This part carries an instrument's optics and electrics, earths them, and closes the cover's rear opening. Millimetres: z from the table, x from the centre line, y rearwards.

- Base: bosses at z=22.5; fixings (-242,150) (-225,330) (118,28) (236,132) (-60,424) (196,372); supports without screws x=±208, y=60/225/385. Floor: x=±278, y=11–438; air inlet in it, to stay open: x=248–272, y=73.5–266.5. Rear wall: up to z=56.
- Cover: rear opening at most 482 wide, up to z=142; rear wall's inside y=445–447.
- Optics, 10 kg: M6 mounts on z=24 at (-190,60) (-168,385) (200,246) (140,325).
- Supplies, M3: (185±31,72±37), (40±37,65±31).
- Main board, M3 posts: x=-10/85/180, y=364/426. Socket openings 32x14, 17x10, 15x14 at x=17/65/105, z=72/69/71.
- Snap-in inlet for 1.5 sheet: 27.5x47.5, x=212, z=100.
- Fan, 80 square, holes 71.5 apart: x=-110, z=100, against y=435.
- Three M4 earth studs.
- Drain tube, Ø8: (-116,120).

Hands touch the rear. 1,200 a year.

One sheet can be both floor and rear panel, which leaves no joint in the earth path between them. Laser cutting suits the many openings and needs no tool at 1,200 a year. The snap-in inlet fixes the thickness at 1.5 mm, and galvanised steel needs no paint.

The floor is 496 mm wide and turns up into a panel with its inner face at y=435. The panel overlaps the cover's opening by at least 7 mm a side. Lips along its top and sides run back to y=444 and close most of the gap to the cover's rear wall.

The fan blows through 24 slots, 4 mm high, so fingers stay out. They open about 2,240 mm² of the fan's 3,620 mm² ring. The panel's cut edges are broken by 0.3 mm where hands meet them.

Pairs of 3 x 8 mm slots leave bridges in the floor for cable ties. A 14 mm hole clears the drain tube.

CAD program (FreeCAD, mm):

```python
"""Chassis. A hand meets the rear panel's grille and ports: their cut edges are broken by brushing."""

from math import sqrt
import FreeCAD as App
import Part
from FreeCAD import Vector

RIM_Z = 53
CELL_X = -154
SHEET, PCB, EDGE_BREAK = 1.5, 1.6, 0.3
CHASSIS_Z, CHASSIS_W, PANEL_Y, PANEL_TOP = 24, 496, 435, 147
CHASSIS_SCREWS = [(-242, 150), (-225, 330), (118, 28), (236, 132), (-60, 424), (196, 372)]
SUPPLY, ARC_SUPPLY = (185, 72), (40, 65)
SUPPLY_SCREWS = [(x, y) for x in (-37, 37) for y in (-31, 31)]
BOARD = (85, 396)
BOARD_LIFT = 40
BOARD_POSTS = [(x, y) for x in (-95, 0, 95) for y in (-32, 30)]
PORTS = {"RS-232": (-68, 32, 14, 6.3), "USB-A": (-20, 17, 10, 3.8), "USB-B": (20, 15, 14, 5.5)}  # x, width, height, centre over the board
INLET = (212, 100)
FAN = (-110, 100)
FAN_BORE = 76.4
FAN_PITCH = 71.5
STUDS = [(228, 400), (228, 368), (-214, 305)]
TIES = [(x, y, 0) for x in (-12, 176, 226) for y in (195, 315)] + [(-234, 305, 0), (-195, 416, -90), (-55, 416, -90), (122, 136, 90)]  # x, y, turn
BUFFERS = [(-190, 60), (-168, 385), (200, 246), (140, 325)]
DRAIN = (38, 120)
DRAIN_D = 8
X, Y, Z = Vector(1, 0, 0), Vector(0, 1, 0), Vector(0, 0, 1)


def at(x, y, z=0, turn=0):
    """A place at x, y, z, turned about z."""
    return App.Placement(Vector(x, y, z), App.Rotation(Z, turn))


def drill(d, points, on):
    """Cutters for round holes at points, through the sheet under the frame."""
    return [Part.makeCylinder(d / 2, 3 * SHEET, Vector(x, y, -2 * SHEET)).transformed(on.toMatrix()) for x, y in points]


def slot(length, width, place):
    """Cutter for a slot along x, through the sheet under the place."""
    x, r, z = (length - width) / 2, width / 2, -2 * SHEET
    outline = Part.Wire([
        Part.LineSegment(Vector(-x, -r, z), Vector(x, -r, z)).toShape(),
        Part.Arc(Vector(x, -r, z), Vector(x + r, 0, z), Vector(x, r, z)).toShape(),
        Part.LineSegment(Vector(x, r, z), Vector(-x, r, z)).toShape(),
        Part.Arc(Vector(-x, r, z), Vector(-x - r, 0, z), Vector(-x, -r, z)).toShape(),
    ])
    return Part.Face(outline).extrude(Z * (3 * SHEET)).transformed(place.toMatrix())


def window(wide, high, place):
    """Cutter for a rectangle with rounded corners, through the sheet under the place."""
    box = Part.makeBox(wide, high, 3 * SHEET, Vector(-wide / 2, -high / 2, -2 * SHEET))
    corners = [e for e in box.Edges if e.BoundBox.ZLength > SHEET]
    return box.makeFillet(1, corners).transformed(place.toMatrix())


def flange(start, end, out, up, *legs, t=SHEET, r=SHEET):
    """Sheet that runs on from the edge start-end of a face whose normal is up: (bend angle, straight length) for each leg."""
    axis = out.cross(up)
    here, heading = start - up * (t / 2), out
    lower, upper = [], []
    for angle, length in legs:
        across = axis.cross(heading)
        centre = here + across * ((r + t / 2) * (1 if angle > 0 else -1))
        sides = [[centre + App.Rotation(axis, a).multVec(here + across * s - centre) for a in (0, angle / 2, angle)] for s in (-t / 2, t / 2)]
        heading = App.Rotation(axis, angle).multVec(heading)
        run = heading * length
        for path, side in zip((lower, upper), sides):
            path += [Part.Arc(*side), Part.LineSegment(side[2], side[2] + run)]
        here = (sides[0][2] + sides[1][2]) * 0.5 + run
    root = Part.LineSegment(start, start - up * t)
    tip = Part.LineSegment(sides[0][2] + run, sides[1][2] + run)
    outline = Part.Wire([e.toShape() for e in [root, *lower, tip, *reversed(upper)]])
    return Part.Face(outline).extrude(end - start)


FLOOR = at(0, 0, CHASSIS_Z)
PANEL = App.Placement(Vector(0, PANEL_Y, 0), App.Rotation(X, 90))  # x along the panel, y up, z into the chassis
SUPPLIES = at(*SUPPLY, CHASSIS_Z, 90), at(*ARC_SUPPLY, CHASSIS_Z)
MAIN = at(*BOARD, CHASSIS_Z)
INLET_AT, FAN_AT = PANEL * at(*INLET), PANEL * at(*FAN)
FAN_SCREWS = [(x, y) for x in (-FAN_PITCH / 2, FAN_PITCH / 2) for y in (-FAN_PITCH / 2, FAN_PITCH / 2)]
CHAMBER = at(CELL_X, 0, CHASSIS_Z)


def chassis_sheet():
    left, right = -CHASSIS_W / 2, CHASSIS_W / 2
    back, bend = PANEL_Y + SHEET, PANEL_Y - SHEET
    floor = Part.makeBox(CHASSIS_W, bend - 18, SHEET, Vector(left, 18, CHASSIS_Z - SHEET))
    floor = floor.makeFillet(5, [e for e in floor.Edges if e.Length < 2 * SHEET and e.CenterOfMass.y < 19])
    flanges = [flange(Vector(left, bend, CHASSIS_Z), Vector(right, bend, CHASSIS_Z), Y, Z, (90, PANEL_TOP - CHASSIS_Z - SHEET), (-90, 6))]
    for x, out in ((left, -X), (right, X)):
        flanges.append(flange(Vector(x, back, RIM_Z + 5), Vector(x, back, PANEL_TOP - 1), out, Y, (90, 6)))
    sheet = floor.multiFuse(flanges).removeSplitter()

    cuts = drill(4, CHASSIS_SCREWS + STUDS, FLOOR)
    cuts += drill(6.6, BUFFERS, FLOOR)
    cuts += drill(DRAIN_D + 6, [DRAIN], CHAMBER)
    for supply in SUPPLIES:
        cuts += drill(3.4, SUPPLY_SCREWS, supply)
    cuts += drill(3.4, BOARD_POSTS, MAIN)
    for x, y, turn in TIES:  # bridges for cable ties
        cuts += [slot(8, 3, at(x, y, CHASSIS_Z, turn) * at(side, 0, 0, 90)) for side in (-4, 4)]
    cuts.append(window(27.5, 47.5, INLET_AT))  # IEC C14 inlet with switch and fuse
    for x, wide, high, z in PORTS.values():
        cuts.append(window(wide, high, PANEL * at(BOARD[0] + x, CHASSIS_Z + BOARD_LIFT + PCB + z)))
    for y in range(-33, 34, 6):
        reach = round(sqrt((FAN_BORE / 2) ** 2 - y ** 2))
        cuts += [slot(reach - 1, 4, FAN_AT * at(x, y)) for x in (-(reach + 1) / 2, (reach + 1) / 2)]
    cuts += drill(6, FAN_SCREWS, FAN_AT)
    return sheet.cut(cuts)


chassis = chassis_sheet()
panel = max(
    (f for f in chassis.Faces if isinstance(f.Surface, Part.Plane) and abs(f.CenterOfMass.y - PANEL_Y - SHEET) < 0.05),
    key=lambda f: f.Area,
)
rims = [e for w in panel.Wires if not w.isSame(panel.OuterWire) for e in w.Edges]

result = chassis.makeChamfer(EDGE_BREAK, rims)
Part.show(result)
```
